In a wheel-hub motor the winding stands still and the magnets turn round it. This part joins the winding's iron core to the fixed axle. Distances run along the axle from the face of its collar.

- Axle: 20 mm seat. A circlip's face lies at 20 mm.
- Key: 6 × 6 × 14 with round ends, standing 2.5 mm out of the axle, its middle at 10 mm.
- Core: bore 70 mm, from 2 to 30 mm, to be bonded on and located lengthways.
- Encoder reader: stands level with the collar's face, opposite the key. Two M3 screws, 29 mm from the axis and 7 mm to each side, reach 6 mm in.
- The reader's lead comes from the circlip's side.
- Peak torque 24 N·m.
- At assembly the core is fed along the axle into the magnets, which pull hard. A press must be able to hold this part back.
- 400 a year.

The gap to the magnets depends on the core's seat running true to the axle, so this is a turned part with seat and bore cut in one chucking. The material is 6061.

A web 20 mm thick fills the space between collar and circlip. Outside it, a rim about 4 mm thick carries the core over its full length. A shoulder 3 mm high and 2 mm thick stops the core at its collar end.

The keyway is broached through. At 24 N·m the key pushes with 24 / 0.010 = 2,400 N. On 2.5 × 8 mm of straight flank that is 120 MPa, about half of what 6061-T6 yields at.

Four 13 mm windows at 22 mm radius pass the reader's lead and give the press its hold. The place for a fifth is left solid for the keyway. Two M3 threads, 7 mm deep, take the reader.

The model, in CadQuery:

```python
"""Stator carrier. The axle's collar meets it at z = 14, and the distances from the collar's face run from there toward -z. The key lies toward -x."""

import math
import cadquery as cq

SIDES = (1, -1)  # right, left
STACK = (-16, 12)
STATOR_BORE_R = 35
SPIDER_D, SPIDER_HUB, SPIDER_HOLES = 20, (-6, 14), (22, 13, (60, 120, 180, 240, 300))
KEY = (6, 14)
READER_SCREWS = [(29, s * 7) for s in SIDES]
READER_THREAD = 7
FIT = 0.03


def turned(*outline):
    """The solid of a closed outline of (radius, z) about the z axis."""
    return cq.Workplane("XZ").polyline(outline).close().revolve(360, (0, 0), (0, 1))


def blind_hole(d, depth):
    """A tapped hole that runs down from z = 0, with its core drilled 2 pitches and more further."""
    pitch = {3: 0.5, 4: 0.7, 5: 0.8, 6: 1}[d]
    core = (d - pitch) / 2
    return turned((0, 0), (d / 2, 0), (d / 2, -depth), (core, -depth), (core, -depth - 2 * pitch), (0, -depth - 2 * pitch - core * math.tan(math.radians(20))))


KEYWAY_R = SPIDER_D / 2 + 2.8
SPIDER_WINDOWS = [(SPIDER_HOLES[0] * math.cos(math.radians(a)), SPIDER_HOLES[0] * math.sin(math.radians(a))) for a in SPIDER_HOLES[2] if a != 180]


def spider_outside():
    seat = STATOR_BORE_R - FIT / 2
    return [(seat - 0.5, STACK[0]), (seat, STACK[0] + 0.5), (seat, STACK[1]), (STATOR_BORE_R + 3, STACK[1])]


def spider_inside():
    rim, bore, low = STATOR_BORE_R - 4, SPIDER_D / 2, SPIDER_HUB[0]
    return [(rim, STACK[0]), (rim, low), (bore + 0.3, low), (bore, low + 0.3)]


outside, bore, high = spider_outside(), SPIDER_D / 2, SPIDER_HUB[1]
carrier = (
    turned(*spider_inside()[::-1], *outside, (outside[-1][0], high), (bore + 0.5, high), (bore, high - 0.5))
    .faces(">Z")
    .workplane(origin=(0, 0, high))
    .moveTo(-KEYWAY_R / 2, 0)
    .rect(KEYWAY_R, KEY[0])
    .cutThruAll()
    .pushPoints(SPIDER_WINDOWS)
    .hole(SPIDER_HOLES[1])
)
for x, y in READER_SCREWS:
    carrier = carrier.cut(blind_hole(3, READER_THREAD).translate((x, y, high)))

result = carrier
```
